One of three delta-connected input windings for a 34 kVA, 60 Hz isolation transformer.

- 24.6 A continuous at 460 V and 3.2 V a turn, with taps for 437 and 483 V. A bolted jumper at the front selects them.
- Datum: leg axis, mid-height. The bed is 108.4 × 203.8 mm, corners 21.2 mm, and 226 mm high.
- The output winding inside is 205.2 mm high and centred. Idle turns must not gather at one end, or a short circuit (835 A here) drives the windings apart.
- Sheets between the coils stand 76.5 mm to each side of the axis.
- Both ends leave downward at front, at ±20 mm, through 10.4 mm collars into splices gripping 10 mm.
- Tap tabs are 20 mm wide. Behind them go a 1 mm pad and 2.5 mm packers.
- Air at 40 °C, no fan; 150 K average rise, 220 °C hot spot.
- 1,200 a year.

Aluminium strip of 7.1 × 2.24 mm, wrapped in aramid for 220 °C, runs at 24.6 / 15.9 = 1.5 A/mm². Its 151 turns lie in six layers. The number is even, so start and finish both come out at the bottom. They reach 24 mm below the winding: 10.4 mm through the collar, and enough beyond it for the splice.

A 10 mm air duct follows the third layer at front and rear only. The sides already reach 72.2 of the 76.5 mm available, so a duct does not fit there.

The outer layer is broken for 22.8 mm in the middle, with 12 turns above and 12 below. Two taps on each side, seven turns apart, let the jumper leave 151, 144 or 137 turns in use. The idle turns thus lie beside the break, not at one end.

Each tapped turn is lifted 3.5 mm, for the pad and packers. Its crown is 28 mm wide for the 20 mm tab.

CAD program (FreeCAD, mm):

```python
"""Primary winding."""

import math
import FreeCAD as App
import Part
from FreeCAD import Vector

LEG_W = 70
STACK = 110
LINER_T = 1
TURNS_AT_TAPS = (137, 144, 151)
WIRE_PRIMARY = (7.1, 2.24)
TURN_PITCH, TURN_T, TURN_EDGE = 7.6, 2.75, 0.9  # a primary turn over its covering and varnish
HALF_LAYER, BREAK_H = 12, 3 * TURN_PITCH  # turns on each side of the break in the outer layer, and its height
WINDING_H = 2 * HALF_LAYER * TURN_PITCH + BREAK_H
WEDGE_GAP = 8
TUBE_T, SECONDARY_BUILD, BARRIER_T, PRIMARY_HALF = 2, 14, 1, 9
SHIELD_T = 0.2
LAP_STRIP_T = 0.5
SHIELD_STEP = SHIELD_T + LAP_STRIP_T
DUCT = 10  # at front and rear only; in the windows the layers lie on each other


def over(outline, build, duct=0):
    """The outline (half width, half depth, corner radius) after winding on a build and laying in a duct."""
    return outline[0] + build, outline[1] + build + duct, outline[2] + build


TUBE_IN = (LEG_W / 2 + 1, STACK / 2 + WEDGE_GAP, 3)
TUBE_OUT = over(TUBE_IN, TUBE_T)
SECONDARY_IN = over(TUBE_OUT, 0, DUCT)
SECONDARY_OUT = over(SECONDARY_IN, SECONDARY_BUILD)
BARRIER_IN = over(SECONDARY_OUT, 0, DUCT)
SHIELD_IN = over(BARRIER_IN, BARRIER_T)
SHIELD_OUT = over(SHIELD_IN, SHIELD_T)
PRIMARY_IN = over(SHIELD_OUT, BARRIER_T, SHIELD_STEP)
PRIMARY_MID = over(PRIMARY_IN, PRIMARY_HALF)
PRIMARY_OUT = over(PRIMARY_MID, PRIMARY_HALF, DUCT)
OUTER_LAYER_IN = over(PRIMARY_OUT, -TURN_T)
PRIMARY_DUCT_W = 119
EXIT_X = 20
EXIT_L = 24
START_Y, FINISH_Y = -PRIMARY_IN[1] - TURN_T / 2, -PRIMARY_OUT[1] + TURN_T / 2
EXITS = {"start": (EXIT_X, START_Y), "finish": (-EXIT_X, FINISH_Y)}
PACKER = (24, 2.5, 9)
LOOP_W, LOOP_H = 28, LINER_T + PACKER[1]  # a tapped turn is lifted over its pad
TAB_Y = -PRIMARY_OUT[1] - LOOP_H
TAP_X, TAP_Z, TAP_STEP = 20, (BREAK_H + TURN_PITCH) / 2, (TURNS_AT_TAPS[1] - TURNS_AT_TAPS[0]) * TURN_PITCH
TAPS = {1: (-TAP_X, TAP_Z + TAP_STEP), 2: (-TAP_X, TAP_Z), 3: (TAP_X, -TAP_Z), 4: (-TAP_X, -TAP_Z - TAP_STEP)}


def block(outline, height):
    """Solid block within an outline, centred on the origin."""
    x, y, r = outline
    centres = [(x - r, y - r), (r - x, y - r), (r - x, r - y), (x - r, r - y)]
    arcs = [
        Part.makeCircle(r, Vector(cx, cy, -height / 2), Vector(0, 0, 1), 90 * k, 90 * k + 90)
        for k, (cx, cy) in enumerate(centres)
    ]
    edges = []
    for arc, following in zip(arcs, arcs[1:] + arcs[:1]):
        edges += [arc, Part.makeLine(arc.Vertexes[-1].Point, following.Vertexes[0].Point)]
    return Part.Face(Part.Wire(edges)).extrude(Vector(0, 0, height))


def primary_packs(outer):
    """The first three layers, and the next two over a duct at front and rear."""
    x, y, r = PRIMARY_MID
    depth = 2 * PRIMARY_OUT[1]
    ducts = block((x, y + DUCT, r), WINDING_H)
    ducts = ducts.common(Part.makeBox(PRIMARY_DUCT_W, depth, WINDING_H, Vector(-PRIMARY_DUCT_W / 2, -depth / 2, -WINDING_H / 2)))
    ducts = ducts.cut(block(PRIMARY_MID, WINDING_H))
    return block(outer, WINDING_H).cut(block(PRIMARY_IN, WINDING_H)).cut(ducts)


def outer_turn():
    """One turn of the primary's outer layer."""
    # a closed ring with bevelled edges
    turn = block(PRIMARY_OUT, TURN_PITCH)
    turn = turn.makeChamfer(TURN_EDGE, [e for e in turn.Edges if abs(e.CenterOfMass.z) > TURN_PITCH / 4])
    return turn.cut(block(OUTER_LAYER_IN, TURN_PITCH))


def tap_loop():
    """The raised and stripped stretch of a tapped turn. Origin in the middle of its crown."""
    x, ramp = LOOP_W / 2, LOOP_H + TURN_EDGE
    width, t = WIRE_PRIMARY
    inner_x = x - t * math.tan(math.pi / 8)
    lean = t * math.sqrt(0.5)  # the ramps stand at 45 degrees
    points = [
        (-x - ramp, ramp),
        (-x, 0),
        (x, 0),
        (x + ramp, ramp),
        (x + ramp - lean, ramp + lean),
        (inner_x, t),
        (-inner_x, t),
        (-x - ramp + lean, ramp + lean),
    ]
    section = Part.makePolygon([Vector(px, py, -width / 2) for px, py in points + points[:1]])
    loop = Part.Face(section).extrude(Vector(0, 0, width))
    for y, radius in ((0, 2 * t), (t, t)):  # outside and inside of the bends
        bends = [e for e in loop.Edges if abs(e.CenterOfMass.z) < 1e-4 and abs(e.CenterOfMass.y - y) < 1e-4]
        loop = loop.makeFillet(radius, bends)
    return loop


def make_primary_winding():
    """The room of five layers, and the turns of the sixth on both sides of its break."""
    turn, loop = outer_turn(), tap_loop()
    parts = [turn.translated(Vector(0, 0, s * (TAP_Z + k * TURN_PITCH))) for s in (-1, 1) for k in range(HALF_LAYER)]
    parts += [loop.translated(Vector(x, TAB_Y, z)) for x, z in TAPS.values()]
    width, t = WIRE_PRIMARY
    for x, y in EXITS.values():  # start and finish
        parts.append(Part.makeBox(width, t, EXIT_L + TURN_T, Vector(x - width / 2, y - t / 2, -WINDING_H / 2 - EXIT_L)))
    return primary_packs(OUTER_LAYER_IN).multiFuse(parts).removeSplitter()


result = make_primary_winding()
Part.show(result)
```
